We need the hand sleeve that locks and frees a tap adapter. Depths count from the spindle's front face.

Three 7 mm balls lie at depth 30 in a 40.92 barrel. Locked, their centres are nominally 17.15 from the axis, give or take a few hundredths; hold them there without slack against up to 0.67 kN each. With the socket empty they stand at 18.9 and should hold the sleeve back. To free the adapter they need 19.0, without leaving the barrel.

A ring 47.5 across, from depth 1 to 14, stops the sleeve forward. A seat ring 50 across, with its front face at 55, stops it backward and carries a spring, 46 outside, that pushes forward with 35 to 42 N.

The body's nose, 50 across, ends at 68.5, with a shoulder at 97. Both shift 9 either way. Keep the nose covered and never touch the shoulder with the socket empty. Stay within 70 across and keep it light. Oily hands, chips, coolant; 1,500 a year.

The balls set the bore. A 45 degree ramp rests on them when they stand out and drives them in as the sleeve moves 4.2 forward. A 5 degree cone then wedges them, for centres from 17.12 to 17.27. In front of the ramp, a 45.3 room lets them out to 19.15, still inside the barrel.

Such contacts need a hard face, so the sleeve is 16MnCr5, turned from tube, case-hardened and blackened, with land and cone ground.

The 41 land runs on the barrel, and the 47.8 mouth passes over the front ring with 0.15 to spare all round. The spring has a 48.3 room, since it swells when pressed. From locked, the sleeve moves back 7.2 to its stop.

At 83 long it overlaps the nose by at least 5.5 at full extension, and clears the shoulder by 0.5 when held back. The skirt is hollowed to 55, leaving a 2.5 wall, with a 50.5 heel close round the nose. That keeps the weight near 0.56 kg, which 35 N holds to about 6 g. At 0.67 kN per ball I estimate 4.9 GPa, which may dent the cone.

The model, in build123d:

```python
"""Release sleeve, built along z: its front face is at 0 and forward is +z.

Sizes that end in _Z count forward from the holder's gauge line, 132 behind the spindle's front face.
SLEEVE_Z is the sleeve's front face while the balls hold it back, 4.5 behind the spindle's.
"""

from math import cos, radians, tan
from build123d import *

EDGE = 0.3
ROOT_R = 0.5
LEAD_DEPTH = 0.6
LOCK_Z = 102
LOCK_BALL_D = 7
LOCK_R = 17.15  # centres of the balls on the rear flank of an adapter's groove, R4 and 2 deep
EJECTOR_D = 30.8
OPEN_R = (EJECTOR_D + LOCK_BALL_D) / 2
FACE_Z = 132
LAND_D = 41
BARREL_L = 55
SEAT_T = 2
SEAT_Z = FACE_Z - BARREL_L - SEAT_T
BEVEL = 1.5
RING_Z = 118
SLEEVE_D, SLEEVE_Z, SLEEVE_L = 60, 127.5, 83
GRIP_L, VEE_DEPTH, HEEL_D = 38, 1.7, 58.5
LINES, LINE_FIRST, LINE_PITCH, LINE_W, LINE_DEPTH = 3, 9, 5.8, 0.5, 0.3
LATCH, TAKE_UP, PULL_BACK = 4.2, 0.3, 3  # forward to lock, on to the stop ring, and back to the seat ring
MOUTH_D, BALL_ROOM_D, SPRING_ROOM_D, SKIRT_D = 47.8, 45.3, 48.3, 50.5
HOLLOW_D, HEEL_L = 55, 5  # a light skirt: the spring keeps the sleeve shut up to 6 g
CONE_ANGLE, RAMP_ANGLE = 5, 45  # the cone wedges the balls and locks itself
SLEEVE_SPRING_L = 16.5


def slope(degrees):
    return tan(radians(degrees))


def ramp_z(r):
    """Where the sleeve's ramp, which rests on the open balls, has this radius."""
    return LOCK_Z - SLEEVE_Z + (r - OPEN_R - LOCK_BALL_D / 2 / cos(radians(RAMP_ANGLE))) / slope(RAMP_ANGLE)


def rims(part, *places):
    """The round edges at the given (diameter, z)."""
    return [e for e in part.edges().filter_by(GeomType.CIRCLE)
            if any(abs(2 * e.radius - d) + (e.arc_center - Vector(0, 0, z)).length < 0.01 for d, z in places)]


CONE_RISE = LOCK_R + LOCK_BALL_D / 2 / cos(radians(CONE_ANGLE)) - LAND_D / 2
CONE_BACK = LOCK_Z - SLEEVE_Z - LATCH - CONE_RISE / slope(CONE_ANGLE)
CONE_R = LAND_D / 2 + (ramp_z(LAND_D / 2) - CONE_BACK) / (1 / slope(CONE_ANGLE) - 1 / slope(RAMP_ANGLE))
SEAT_FACE = SEAT_Z + SEAT_T - SLEEVE_Z
SPRING_FACE, STOP_FACE = SEAT_FACE + SLEEVE_SPRING_L, SEAT_FACE + PULL_BACK
MOUTH_FACE = RING_Z - LATCH - TAKE_UP - SLEEVE_Z
SLEEVE_FRONT_BORE = [
    (MOUTH_D / 2, 0), (MOUTH_D / 2, MOUTH_FACE), (BALL_ROOM_D / 2, MOUTH_FACE),
    (BALL_ROOM_D / 2, ramp_z(BALL_ROOM_D / 2)), (CONE_R, ramp_z(CONE_R)), (LAND_D / 2, CONE_BACK)]
SLEEVE_REAR_BORE = [
    (LAND_D / 2, SPRING_FACE + LEAD_DEPTH), (LAND_D / 2 + LEAD_DEPTH, SPRING_FACE), (SPRING_ROOM_D / 2, SPRING_FACE),
    (SPRING_ROOM_D / 2, STOP_FACE), (HOLLOW_D / 2, STOP_FACE),
    (HOLLOW_D / 2, HEEL_L - SLEEVE_L + (HOLLOW_D - SKIRT_D) / 2), (SKIRT_D / 2, HEEL_L - SLEEVE_L),
    (SKIRT_D / 2, EDGE - SLEEVE_L), (SKIRT_D / 2 + EDGE, -SLEEVE_L)]

with BuildPart() as sleeve:
    with BuildSketch(Plane.XZ):
        Polygon(*SLEEVE_FRONT_BORE, *SLEEVE_REAR_BORE, (HEEL_D / 2, -SLEEVE_L),
                (SLEEVE_D / 2, BEVEL - SLEEVE_L), (SLEEVE_D / 2, 0), align=None)
        # V-groove behind the grip, and the grip's fine rings
        with Locations((SLEEVE_D / 2, -GRIP_L)):
            RegularPolygon(VEE_DEPTH, 4, mode=Mode.SUBTRACT)
        with Locations([(SLEEVE_D / 2, -LINE_FIRST - k * LINE_PITCH) for k in range(LINES)]):
            Rectangle(LINE_W, 2 * LINE_DEPTH, mode=Mode.SUBTRACT)
    revolve(axis=Axis.Z)
    chamfer(rims(sleeve, (SLEEVE_D, 0)), BEVEL)
    fillet(rims(sleeve, (SLEEVE_D - 2 * VEE_DEPTH, -GRIP_L), (MOUTH_D, MOUTH_FACE),
                (SPRING_ROOM_D, SPRING_FACE)), ROOT_R)

result = sleeve.part
```
